The radio receiver of a remote-controlled mower needs a stand on the deck, at the left edge of the engine's opening, with its antenna at least 180 mm above the steel.

Take the datum on the deck, at the middle of the stand's outer face. Two M6 nuts are set in the deck 19 mm inboard, 32 mm ahead of and behind the datum. The receiver is 84 mm wide, 90 mm high and 26 mm deep, and weighs 120 g. Its outer face has two M4 threads 40 mm apart on a level line. A 15 mm antenna dome sits on the same face, 68 mm above that line and 28 mm behind the middle.

Cables rise from below on the inboard side. A separate cover, made to suit, will close that side. Up to 80 mm inboard of the datum, the engine begins 97 mm ahead of it, and it can slide 25 mm back from there to tighten its belts. An electrical box begins 110 mm behind. Expect rain, vibration and branches; 300 a year.

With only 120 g to carry, stiffness and shelter matter more than strength. One blank of 2 mm DC01, laser-cut and folded, does both without a tool.

The outer face is 122 mm wide and 226 mm high. That leaves 36 mm to the engine, or 11 mm once it is fully back, and puts the antenna's 16 mm hole 204 mm above the deck. Over the upper 122 mm the sides and top fold in 76 mm deep. Behind the 26 mm receiver that leaves 48 mm for plugs and cable bends, and the roof keeps rain off.

Below this hood the sides shrink to 12 mm ribs. They stiffen the stem against vibration and leave the inboard side open to the cables. A 30 mm foot folds inward over the two deck nuts. Two 4.5 mm holes hold the receiver, and one in each side takes the cover's screw.

CAD program (CadQuery, mm):

```python
"""Receiver post. X runs forward, Y up and Z in from the outer face."""

import cadquery as cq

SIDES = (-1, 1)  # rear, front
CLEAR = {3: 3.4, 4: 4.5, 5: 5.5, 6: 6.6, 8: 9, 10: 11, 12: 13}
COVER_T = 2
COVER_R = 2
BAY_LEFT = -228
POST_X, POST_WIDTH, POST_HEIGHT, POST_DEPTH, POST_HEAD, POST_RIB, POST_FOOT = -98, 122, 226, 76, 122, 12, 30
POST_SCREW, ANTENNA_AT, ANTENNA_D = (170, 62), (-28, 204), 16  # height and depth; on the outer face
RECEIVER_SCREWS = [(-20, 136), (20, 136)]
POST_FEET = [(POST_X + x, BAY_LEFT + 19) for x in (-32, 32)]


def flange(reach, width, height, angle, t=COVER_T, r=COVER_R):
    """A flange folded up at reach from the origin, turned about Z; its wall runs past the bend to close the corners."""
    bend = r + t
    length = width - 2 * bend - t
    wing = t / 2 + r - 0.2
    fold = (
        cq.Workplane("XZ")
        .moveTo(reach - bend - 1, 0)
        .hLine(1)
        .tangentArcPoint((bend, bend))
        .vLineTo(height)
        .hLine(-t)
        .vLineTo(bend)
        .tangentArcPoint((-r, -r))
        .hLine(-1)
        .close()
        .extrude(length / 2, both=True)
    )
    wall = (
        cq.Workplane("XY")
        .box(t, length + 2 * wing, height - bend, centered=(True, True, False))
        .translate((reach - t / 2, 0, bend))
    )
    return fold.union(wall).rotate((0, 0, 0), (0, 0, 1), angle)


half = POST_WIDTH / 2
inset = COVER_R + COVER_T

# folded sheet
post = (
    cq.Workplane("XY")
    .box(POST_WIDTH - 2 * inset, POST_HEIGHT - 2 * inset, COVER_T, centered=(True, True, False))
    .union(flange(POST_HEIGHT / 2, POST_WIDTH, POST_FOOT, -90))
    .union(flange(half, POST_HEIGHT, POST_DEPTH, 0))
    .union(flange(POST_HEIGHT / 2, POST_WIDTH, POST_DEPTH, 90))
    .union(flange(half, POST_HEIGHT, POST_DEPTH, 180))
    .translate((0, POST_HEIGHT / 2, 0))
)

# below the head the sides are only ribs
for way in SIDES:
    post = post.cut(
        cq.Workplane("XY")
        .box(COVER_T, POST_HEIGHT - POST_HEAD, POST_DEPTH - POST_RIB, centered=(True, False, False))
        .translate((way * (half - COVER_T / 2), 0, POST_RIB))
    )

# holes
post = (
    post
    .cut(cq.Workplane("XY").pushPoints([ANTENNA_AT]).circle(ANTENNA_D / 2).extrude(COVER_T))
    .cut(cq.Workplane("XY").pushPoints(RECEIVER_SCREWS).circle(CLEAR[4] / 2).extrude(COVER_T))
    .cut(cq.Workplane("YZ").pushPoints([POST_SCREW]).circle(CLEAR[4] / 2).extrude(POST_WIDTH, both=True))
    .cut(
        cq.Workplane("XZ")
        .pushPoints([(POST_X - x, y - BAY_LEFT) for x, y in POST_FEET])
        .circle(CLEAR[6] / 2)
        .extrude(-COVER_T)
    )
)

result = post
```
